A microplate washer finds its carrier's home position with a fork light barrier on the chassis. Design the flag that rides on the carrier's slide and interrupts the light.

Datum: the top of the slide's mounting land, midway between its two M3 threads, which are 10 mm apart along the travel. The land is 16 mm long along the travel and 8 mm wide. y points rearwards.

At home the fork stands centred straight behind the datum, at y 37 mm. Its gap is 3.1 mm wide and open along the travel; the arms' tops are 11.2 mm below the datum and the gap's floor 19.5 mm below. The flag should dip at least halfway into the gap. In between, at y 17.5 to 19 mm, runs a belt whose upper edge is 7 mm below the datum, and at y 5 to 10.5 mm a clamp reaches to 0.5 mm below it. The slide leaves home in one direction and travels 198 mm.

There is no load but the flag's own weight. It stays dry, under a cover. 500 a year.

The flag must reach over a running belt and come down into a narrow fork. One bend does that: an arm straight back from the land, then a blade folded down. I laser-cut and fold it from 1 mm 304 stainless steel and tumble it.

Thin sheet suits the fork. In the 3.1 mm gap the 1 mm blade has 1.05 mm of air on each side; 2 mm sheet would have half of that. The blade ends 17 mm below the land, so it dips 5.8 mm into the fork and stays 2.5 mm off its floor.

The arm lies flat on the land and passes 7 mm above the belt. It is 16 mm wide, as the land is, and the blade keeps that width. The light is therefore covered at home and for the first 8 mm of travel.

Two 3.4 mm holes take the M3 screws and stop the flag from turning. It weighs about 7 g, which two screws hold easily.

The model, in build123d:

```python
"""Home flag. The brief's datum, on top of the land, lies here at x 2, y 18.5, z 9."""

from typing import NamedTuple
from build123d import *

DOWN = (0, 0, -1)
RIGHT = (1, 0, 0)
BACK = (0, 1, 0)
CUT, BOTH = Mode.SUBTRACT, (-1, 1)
COARSE = {2: 0.4, 2.5: 0.45, 3: 0.5, 4: 0.7, 5: 0.8}


class Holes(NamedTuple):
    """Like holes: their mouths, the way in, and whether they are drilled, flat-bottomed, reamed or tapped."""
    places: list
    way: tuple
    d: float
    depth: float
    kind: str = "drill"
    fine: float = 0
    sink: float = 0

    @property
    def pitch(self):
        return self.fine or COARSE[self.d]

    @property
    def pilot(self):
        """Diameter and depth of the drill that goes first."""
        if self.kind == "tap":
            return self.d - self.pitch, self.depth + 2 * self.pitch
        return (round(self.d - 0.2, 1), self.depth + 0.6) if self.kind == "ream" else (self.d, self.depth)


def level(places, z):
    return [(p[0], p[1], z) for p in places]


DECK = 76
CHASSIS_T = 4
BED = DECK + CHASSIS_T
GUIDE_H = 13
SLIDE = Pos(-160, 182, BED + GUIDE_H)
PULLEY_D = 12.2
BELT_T = 1.4
BELT_Y = 212
GRIP_X, GRIP_Y = (-6, 10), (14.5, BELT_Y - PULLEY_D / 2 - BELT_T - SLIDE.position.Y)
GRIP_MID, GRIP_TOP = sum(GRIP_X) / 2, 9
FLAG_SCREWS, FLAG_Y = [(GRIP_MID + s * 5, 18.5) for s in BOTH], 56


def seats(places, way, frame=Pos()):
    """Locations whose -z points the way that a drill or a screw goes in."""
    return [frame * Plane(p, x_dir=BACK if way[0] else RIGHT, z_dir=-Vector(way)).location for p in places]


def drill(*groups):
    for g in groups:
        with Locations(*seats(g.places, g.way)):
            for d, depth in {(g.d, g.depth), g.pilot}:
                Cylinder(d / 2, depth, align=(Align.CENTER, Align.CENTER, Align.MAX), mode=CUT)
            if g.sink:
                Cone(g.d / 2, g.sink / 2, (g.sink - g.d) / 2, align=(Align.CENTER, Align.CENTER, Align.MAX), mode=CUT)


def folded(plane, outside, t):
    """The section of a bent sheet, from the corners of its outer face, run anticlockwise."""
    ways = [(Vector(b) - Vector(a)).normalized() for a, b in zip(outside, outside[1:])]
    normals = [Vector(-w.Y, w.X) * t for w in ways]
    shifts = [normals[0], *(a + b for a, b in zip(normals, normals[1:])), normals[-1]]
    inside = [Vector(p) + s for p, s in zip(outside, shifts)]
    with BuildSketch(plane) as section:
        Polygon(*outside, *inside[::-1], align=None)
        for corners, r in ((outside, 2 * t), (inside, t)):
            fillet([section.vertices().sort_by_distance(Vector(p))[0] for p in corners[1:-1]], r)
    return section.sketch


with BuildPart() as flag:
    extrude(folded(Plane.YZ.offset(GRIP_X[0]), [(FLAG_Y, -8), (FLAG_Y, GRIP_TOP + 1), (GRIP_Y[0], GRIP_TOP + 1)], 1), GRIP_X[1] - GRIP_X[0], dir=RIGHT)
    drill(Holes(level(FLAG_SCREWS, GRIP_TOP + 1), DOWN, 3.4, 1))

result = flag.part
```
